Two swinging arms keep a syringe's thumb disc on the pump's driving head, so that suction cannot draw the plunger in. This is the arm on the operator's side. Take the pivot's axis and the head's front face as datums.

- **Pin:** turns the arm. Its 2.6 mm end reaches 5.2 mm in front of the face; 0.3 mm behind the face it steps up to 3 mm. A recess 8.2 mm across and 0.5 deep surrounds it.
- **Thumb disc:** rests on a pad 1.3 mm in front of the face. Size the arm on the largest disc, 30 mm across, centred 19.5 mm toward the pump's back and 1.9 mm above the pivot. Discs are 1.5 to 3 mm thick.
- **Motion:** from 12 degrees past upright, down onto the disc, with 17 N mm from a spring.
- **Room:** 7.5 mm in front of the face.

With the pump 1 m above the patient, suction puts about 3 N on each arm. Expect splashes and daily wiping. 10,000 a year.

The arm must take up discs of different thickness and still press each one back, so its rear face is a wedge.

The face slopes 14 degrees across the arm. Its gap to the pad falls from 3.07 mm near the leading edge to 1.5 mm at the trailing side of the tip. The arm swings on until the disc fills the gap. A steeper lead-in at the edge helps it over the rim; a 3 mm disc stops just past it, with 0.07 mm of gap to spare, which needs testing. On the 14 degree face, suction tries to turn the arm back with at most 3 N x tan 14 x 17 mm = 13 N mm, less than the spring's 17.

A 12 degree face, 0.12 mm nearer the pad along the arm's middle, would not hold a 3 mm disc safely. Its gap would start at 2.85 mm, so the disc would meet the lead-in, sloping 35.5 degrees, 8.2 mm from the pivot. There suction would turn the arm back with 3 N x tan 35.5 x 8.2 mm = 17.5 N mm, more than the spring's 17, and only friction would keep it on the disc. The rear arm is geared to this one, so its designer is asked for the same face, mirrored.

The largest disc's rim touches 9 to 17 mm from the pivot, farthest out when the disc is thin, so a 17 mm arm with a round tip reaches past it. Hub and tip are 7.4 mm across. With the arm open, that leaves 0.9 mm between hub and disc.

It is moulded in glass-filled nylon, for stiffness in a thin arm. The 2.57 mm bore grips the pin and stays closed in front, behind 1.3 mm of material.

CAD program (build123d, mm):

```python
"""Holder."""

from math import radians, tan
from build123d import *

DRAFT = 1
THUMB_T = 2.2
HUB_RECESS = 0.5
PAD_PROUD = 1.3
HOLDER_L = 17
HOLDER_R = 3.7
HOLDER_WAIST = 3
HOLDER_W = -6.5
HOLDER_FACE, HOLDER_WEDGE, PIN_END = -PAD_PROUD - THUMB_T - 0.22, 14, 2.6  # a 3 mm disc stops on the wedge, not on its lead-in


def post(at, d, z0, z1, taper=DRAFT):
    """A round boss or cored hole, d across at z0, that narrows by its draft toward z1."""
    base, high = Plane((*at, z0), z_dir=(0, 0, z1 - z0)), abs(z1 - z0)
    return Solid.make_cone(d / 2, d / 2 - high * tan(radians(taper)), high, base) if taper else Solid.make_cylinder(d / 2, high, base)


def slab(sketch, z0, z1, taper=DRAFT):
    """The sketch at z0, drawn to z1 with draft."""
    base = Plane((0, 0, z0), z_dir=(0, 0, z1 - z0))
    with BuildPart() as part:
        extrude(sketch.moved(Pos(0, 0, z0)), abs(z1 - z0), dir=base.z_dir)
        if taper:
            draft(part.faces().filter_by(Plane.XY, reverse=True), base, taper)
    return part.part


def holder_wedge(hand):
    """The room on the pad's side of a holder, which is widest at its leading edge and has a lead-in there."""
    face = lambda y: (hand * y, HOLDER_FACE + y * tan(radians(HOLDER_WEDGE)))
    lead_in = (-hand * 4.2, face(-4.2)[1] - 0.8)
    with BuildPart() as room:
        with BuildSketch(Plane.YZ):
            Polygon(*[(-hand * 40, lead_in[1]), lead_in, face(-2.6), face(4.2), (hand * 40, face(4.2)[1]), (hand * 40, 40), (-hand * 40, 40)][::hand], align=None)
        extrude(amount=50, both=True)
    return room.part


PIN_W, PIN_STEP = HOLDER_W + 1.3, HUB_RECESS - 0.2
hand = 1

with BuildSketch() as plan:
    SlotCenterPoint((HOLDER_L / 2, 0), (HOLDER_L, 0), 2 * HOLDER_WAIST)
    with Locations((0, 0), (HOLDER_L, 0)):
        Circle(HOLDER_R)
    fillet(plan.vertices().filter_by(lambda v: abs(abs(v.Y) - HOLDER_WAIST) < 0.01), 3)
with BuildPart() as holder:
    add(slab(plan.sketch, HOLDER_FACE + 1, HOLDER_W))
    fillet(holder.faces().sort_by(Axis.Z)[0].edges(), 1)
    add(holder_wedge(hand), mode=Mode.SUBTRACT)
    add(post((0, 0), 2 * HOLDER_R - 0.2, PIN_W, PIN_STEP))
    add(post((0, 0), PIN_END - 0.03, PIN_STEP, PIN_W, 0), mode=Mode.SUBTRACT)

result = holder.part
```
